A printer lines up each colour by moving its screen a few millimetres sideways or at a slight angle. This part sits on the head's arm, carries the screen clamp and makes that movement possible. Distances are forward from, and heights above, the head's hinge axle.

- The arm is 50 mm wide, with 5 mm outside corners and its top at 25 mm, and ends at 305 mm.
- It has tapped M8 holes in its top at 170 and 263 mm.
- An M8 height screw, fixed in the arm, stands up through this part at 290 mm.
- A plate 132 mm wide, from -27 to 37 mm high, is welded across the front with its back at 309 mm.
- Travel: at least 4 mm each way at both bolts, independently, driven by finger-turned screws.
- Load: 40 N up or down at 944 mm.
- 1800 a year.

Independent travel at two bolts gives both shift and swing, so the part is a saddle with two cross slots. Each lets its bolt move 5 mm either way. Moved opposite ways, they would reach only 2.6 mm of the 4 mm asked for if the folded sides were 66 mm apart inside. The saddle would be flat underneath for 50 mm and the arm's top is flat for 40 mm, so a bend would meet the arm's corner at 5 mm off centre, and the arm's end is there at 2.6 + 5.2 x 42 / 93 = 5 mm. The sides are therefore 72 mm apart, and the saddle is flat for 56 mm. A bend then meets the corner at 8 mm off centre, and the bolts reach 4.2 mm, since 4.2 + 8.4 x 42 / 93 = 8 mm. The saddle is then 4.2 + 8.4 x 27 / 93 = 6.6 mm off centre at the height screw, and a longer slot there allows for it.

Cheeks fold down beside the arm, 72 mm apart inside, which leaves 11 mm on each side. They are tapped M6 at 170 and 276 mm for four thumb screws that push against the arm. The front cheeks run on to 309 mm and brace the welded plate. The washers of the clamp's bolts lie behind that plate, 2 mm outside the cheeks, so its weld ends 8 mm above the cheeks' lower edges.

It is 6 mm S235, laser cut and folded, so the M6 holes have six turns of thread. Between the cheeks the top narrows to 38 mm, inside the bend lines, so each fold ends free. There the load gives at most 40 x 681 / 228 = 120 MPa.

The model, in build123d:

```python
"""Clamp mount. A saddle that four jack screws shift and swing on the arm, in two cross slots. Its front cheeks brace the mount plate."""

from build123d import *

THICK = 4
HEAVY = 6
BEND_R = {THICK: 4, HEAVY: 8}  # inside
CLEAR = {8: 9, 10: 11, 12: 13.5}  # clearance holes
WELD_NUT = {8: (14, 6.5, 10.5), 10: (17, 8, 12.5)}  # DIN 929: across flats, height, hole in the sheet
HEIGHT_X = 460
PIVOT_X = 170
HEAD_H = 40
HEAD_LOW = -15
HEAD_TOP = HEAD_LOW + HEAD_H
HEIGHT_SCREW_X = HEIGHT_X - PIVOT_X
MOUNT_BOLT_X, MOUNT_WAIST, SHIFT, SWING = (170, 263), 38, 5, 8  # sideways travel each way, at the bolts and at the height screw
JACK_X, JACK_Y, JACK_Z, JACK_TAB, JACK_DROP = (MOUNT_BOLT_X[0], 276), 36, 8, 26, 33  # JACK_Y: the bends clear the arm's corners when the saddle swings
CLAMP_X = 315
LEFT = Rot(-90, 0, 0)
SIDES = (-1, 1)


def flange(start, end, up, height, t, corner=3):
    """A square edge flange of sheet t. It leaves the plate's outer face along start-end; seen from up, the plate lies to the left."""
    run, outer = Vector(end) - Vector(start), BEND_R[t] + t
    with BuildPart() as part:
        with BuildSketch():
            with Locations((0, outer)):
                Circle(outer)
                Circle(BEND_R[t], mode=Mode.SUBTRACT)
            Rectangle(outer, outer, align=Align.MIN, mode=Mode.INTERSECT)
            with Locations((BEND_R[t], outer)):
                Rectangle(t, height - outer, align=Align.MIN)
        extrude(amount=run.length)
        if corner:
            fillet(part.edges().filter_by(Axis.X).group_by(Axis.Y)[-1], corner)
    return Plane(end, x_dir=run.cross(Vector(up)), z_dir=-run) * part.part


top, fold = HEAD_TOP + HEAVY, JACK_Y - BEND_R[HEAVY]
tail, neck = (x - JACK_TAB / 2 for x in MOUNT_BOLT_X)
cheeks = ((tail, tail + JACK_TAB), (neck, CLAMP_X - HEAVY))
with BuildPart() as part:
    with BuildSketch(Plane.XY.offset(HEAD_TOP)) as sketch:
        for (start, end), width in zip((*cheeks, (tail, neck)), (2 * fold, 2 * fold, MOUNT_WAIST)):
            with Locations((start, 0)):
                Rectangle(end - start, width, align=(Align.MIN, Align.CENTER))
        with Locations(*[(x, 0) for x in MOUNT_BOLT_X]):
            SlotCenterToCenter(2 * SHIFT, CLEAR[8], rotation=90, mode=Mode.SUBTRACT)
        with Locations((HEIGHT_SCREW_X, 0)):
            SlotCenterToCenter(2 * SWING, WELD_NUT[8][2], rotation=90, mode=Mode.SUBTRACT)
        fillet([v for v in sketch.vertices() if abs(abs(v.Y) - MOUNT_WAIST / 2) < 0.01], 5)
    extrude(amount=HEAVY)
    for ends in cheeks:
        for s in SIDES:
            add(flange(*[(x, s * fold, top) for x in ends[::s]], (0, 0, -1), JACK_DROP, HEAVY, 0))
    corners = part.edges().filter_by(Axis.Y).group_by(Axis.Z)[0]
    fillet(corners.filter_by_position(Axis.X, 0, MOUNT_BOLT_X[1]), 5)
    with Locations(*[Pos(x, 0, JACK_Z) * LEFT for x in JACK_X]):
        Hole(6 / 2)

result = part.part
```
